Pressure tube of a 12-tonne hand jack. Heights are from the floor of the jack's base, on which it stands.

- 65.5 MPa of oil inside, under a ram whose piston is 49.9 mm across with a cup seal for a 50 mm bore. The free cup is up to 50.6 mm across, and goes in from the top.
- The base is tapped M64 x 1.5 to 13 mm high. The joint at the floor must hold full pressure.
- The top nut is tapped M64 x 1.5 and its skirt starts at 136 mm. The piston stops on the nut's shoulder at 153 mm, which pulls on the tube with 129 kN. The tube must not touch that shoulder.
- The seal sweeps nearly the whole length; nothing may cut it.
- The outside stands in the jack's oil tank.
- 3,000 a year.

The neighbours set the 50 mm bore and the M64 threads, so the wall is 7 mm. At 65.5 MPa the hoop stress at the bore is 65.5 x (32² + 25²) / (32² - 25²) = 271 MPa, and about 306 MPa behind a thread's root. That calls for tempered 42CrMo4. The 129 kN pull adds about 120 MPa along the tube at the thread's root when the piston is on its stop.

The tube is 151.5 mm long, 1.5 mm short of the nut's shoulder, so it always seats on the base's floor. Its foot has a recess 56 mm wide and 1.5 mm deep for a 52 x 2 O-ring, and the steel round it beds metal on metal.

At the top the bore opens to 52 mm over 3 mm, which leads the cup in. There is no side hole, so the honed bore is unbroken. Both threads are 22 mm long, and the outer edges have 1 mm chamfers. Standing in oil, it needs no coating.

The part in CadQuery (millimetres):

```python
"""Cylinder."""

import cadquery as cq

STROKE = 125
BORE = 50
CYLINDER_D = 64
FINE = 1.5
FLOOR = 19
FOOT_SEAL_D, FOOT_SEAL_DEPTH = 56, 1.5  # recess for an O-ring 52 x 2; the cylinder's foot seats metal on metal round it
PISTON_TOP = 28
LEAD_IN = 3
RAM_STOP = FLOOR + PISTON_TOP + STROKE
CYLINDER_LENGTH = RAM_STOP - FINE - FLOOR

lead_in = (
    cq.Workplane("XZ")
    .polyline([
        (0, CYLINDER_LENGTH - LEAD_IN),
        (BORE / 2, CYLINDER_LENGTH - LEAD_IN),
        (BORE / 2 + 1, CYLINDER_LENGTH),
        (0, CYLINDER_LENGTH),
    ])
    .close()
    .revolve(360, (0, 0), (0, 1))
)

result = (
    cq.Workplane("XY")
    .circle(CYLINDER_D / 2)
    .extrude(CYLINDER_LENGTH)
    .edges("%CIRCLE")
    .chamfer(1)
    .faces(">Z")
    .workplane()
    .hole(BORE)
    .cut(lead_in)
    .faces("<Z")
    .workplane()
    .hole(FOOT_SEAL_D, FOOT_SEAL_DEPTH)
)
```
